- Thumb piece for the release latch of a server power module. The thumb pushes it to the right with up to 15 N, from the left and front.
- It sits on a flat steel tongue, 5.8 wide and 0.8 thick, that points toward the user. The tongue has a 3.2 hole on its centre line, 3.8 behind its tip. The tip's left corner is cut off, 1.5 across and 2 along.
- Room, in mm from that hole and from the tongue's upper face: 14 forward, 5.7 back, 2.1 up, 5.6 down (the mains plug lies below).
- It must not turn or work loose on the tongue, and must cover the tongue's tip.
- Warm air up to 60 °C; flame-retardant, as it sits beside a mains inlet.
- 30,000 a year.

A thumb wants a rounded block, and the tongue wants a close pocket; moulding gives both in one shot. PC-ABS V0 meets the flame demand and stands the warmth.

The tab is 8.6 wide, 14.5 long and 7 high. The pocket opens below and behind, so the tab drops over the tongue and the mould needs no side core. Its ceiling lies on the tongue, and at about 6.2 wide there it stops the tab from turning. A 5.5 square nut also fits in the pocket and cannot spin.

Walls are 1.1 and the roof 1.6, with 1° of draft. The roof is thicker because it takes a thin-head M3 countersunk screw, sunk 0.4 below the surface so the thumb does not feel it. Its undercut head is 5.2 wide and 0.7 high; an ordinary M3 countersunk head is too high for this seat and would not sink. A locking patch on the thread keeps the screw from working loose.

The left front corner is cut off at a slant, which gives the thumb a face to push right. Three small ridges on it give grip.

The model, in CadQuery:

```python
"""Latch tab.

Origin on the tongue's upper face, at the tab's rear edge, 4.2 behind the
hole's centre; -y points toward the user.
"""

import cadquery as cq

M3_CLEAR = 3.2
M3_HEAD = 5.2
HEAD_H = 0.7
TAB_W, TAB_L, TAB_H, TAB_KNEE, TAB_NOSE = 8.6, 14.5, 7, 8.5, 4
TAB_WALL, TAB_ROOF, TAB_DRAFT, TAB_RECESS = 1.1, 1.6, 1, 0.4
TAB_SCREW = -4.2


def tab_outline(wall=0):
    half, length = TAB_W / 2 - wall, TAB_L - wall
    points = [
        (half, 0),
        (-half, 0),
        (-half, -TAB_KNEE + wall / 3),
        (half - TAB_NOSE + 1.5 * wall, -length),
        (half, -length),
    ]
    outline = cq.Wire.makePolygon(
        [cq.Vector(x, y, TAB_ROOF - TAB_H) for x, y in points], close=True
    )
    knee = cq.Workplane(obj=outline).vertices(">>Y[1]").vals()
    outline = outline.fillet2D(6 - wall, knee)
    nose = cq.Workplane(obj=outline).vertices("<Y").vals()
    return outline.fillet2D(2.6 - wall, nose)


def tab_pocket():
    """Open below and behind; its ceiling lies on the tongue."""
    return (
        cq.Workplane("XY", origin=(0, 0, TAB_ROOF - TAB_H))
        .add(tab_outline(TAB_WALL))
        .toPending()
        .extrude(TAB_H - TAB_ROOF, taper=TAB_DRAFT)
    )


tab = (
    cq.Workplane("XY", origin=(0, 0, TAB_ROOF - TAB_H))
    .add(tab_outline())
    .toPending()
    .extrude(TAB_H, taper=TAB_DRAFT)
    .edges(">Z")
    .fillet(0.7)
)

# ridges for the thumb
slope = cq.Vector(TAB_W - TAB_NOSE, TAB_KNEE - TAB_L)
for share in (0.35, 0.55, 0.75):
    foot = cq.Vector(-TAB_W / 2, -TAB_KNEE, TAB_ROOF - TAB_H) + slope * share
    tab = tab.union(cq.Workplane(obj=cq.Solid.makeCone(0.35, 0.2, TAB_H - 1, pnt=foot)))

screw = (
    cq.Workplane("XZ", origin=(0, TAB_SCREW, TAB_ROOF))
    .polyline([
        (0, 0),
        (M3_HEAD / 2 + 0.4, 0),
        (M3_HEAD / 2 + 0.4, -TAB_RECESS),
        (M3_HEAD / 2, -TAB_RECESS),
        (M3_HEAD / 2 - HEAD_H, -TAB_RECESS - HEAD_H),
        (M3_CLEAR / 2, -TAB_RECESS - HEAD_H),
        (M3_CLEAR / 2, -TAB_RECESS - TAB_ROOF),
        (0, -TAB_RECESS - TAB_ROOF),
    ])
    .close()
    .revolve(360, (0, 0, 0), (0, 1, 0))
)

result = tab.cut(tab_pocket()).cut(screw)
```
